This part closes the underside of a crawler's welded centre box, 352 mm wide and 1,040 mm long, and with the roof it takes a cylinder's push of up to 43 kN from lugs inside; 120 are needed a year. Measured from the box's centre, with x across and y rearward, it holds four M22 hose elbows at x ±24 and ±68 and two M14 elbows at x ±108, all at y -140, and grease nipples M6 at (148, 405), (148, -280), (-148, -405) and (-148, 280), which feed slots directly above. A tray hangs below on M8 screws at x ±35 and ±105, y -219, and at x ±18, y 484, and water must not collect in the box's closed end bays, which begin at y ±456.

The job is a flat closing plate that also carries fittings, so I cut it by laser from 6 mm S355 and weld it to the walls. Six millimetres gives an M8 screw nearly five threads, enough for a hanging tray, and saves welded nuts.

The elbows pass through plain holes of 23 and 15 mm, 1 mm over their threads, and are clamped by nuts. The nipple and tray holes are drilled and tapped.

Four 12 mm drains, at x ±100 and y ±480, empty the two end bays. The outline is broken 0.4 mm on both faces, because paint pulls thin on a sharp cut edge. The holes are left out of that. The plate is painted with the finished box.

CAD program (CadQuery, mm):

```python
"""Bottom plate."""

import cadquery as cq

SIDES = (-1, 1)
EDGE_BREAK = 0.4  # ground on the plates that are too long to tumble, round their outlines and their larger openings
BOX_Y = 40
BOX_L = 1040
BOX_W = 352
FLOOR_T = 6
NIPPLE_X = 148
SLEEVE_OFFSETS = (280, 405)
FLOOR_DRAIN_D, FLOOR_DRAIN_X, FLOOR_DRAIN_Y = 12, 100, 480
UNION_Y = -100
UNION_XS = (68, 24)
DRAIN_UNION_X = 108
UNION_THREAD, DRAIN_THREAD = 22, 14
TRAY_FROM = -195
TRAY_TO = 540
TRAY_SCREWS = [(x, TRAY_FROM + 16) for x in (-105, -35, 35, 105)] + [(x, TRAY_TO - 16) for x in (-18, 18)]
BEAM_YS = {s: (BOX_Y + s * SLEEVE_OFFSETS[1], BOX_Y - s * SLEEVE_OFFSETS[0]) for s in SIDES}
NIPPLE_PLACES = [(s * NIPPLE_X, y) for s in SIDES for y in BEAM_YS[s]]
NIPPLE_TAP, TRAY_TAP = 6, 8

plate = (
    cq.Workplane("XY")
    .box(BOX_W, BOX_L, FLOOR_T, centered=(True, True, False))
    .faces("|Z")
    .edges()
    .chamfer(EDGE_BREAK)
    .faces(">Z")
    .workplane(origin=(0, 0, 0))
    .pushPoints([(e * x, UNION_Y - BOX_Y) for e in SIDES for x in UNION_XS])
    .hole(UNION_THREAD + 1)
    .pushPoints([(e * DRAIN_UNION_X, UNION_Y - BOX_Y) for e in SIDES])
    .hole(DRAIN_THREAD + 1)
    .rarray(2 * FLOOR_DRAIN_X, 2 * FLOOR_DRAIN_Y, 2, 2)
    .hole(FLOOR_DRAIN_D)
    .pushPoints([(x, y - BOX_Y) for x, y in NIPPLE_PLACES])
    .hole(NIPPLE_TAP)
    .pushPoints([(x, y - BOX_Y) for x, y in TRAY_SCREWS])
    .hole(TRAY_TAP)
)

result = plate
```
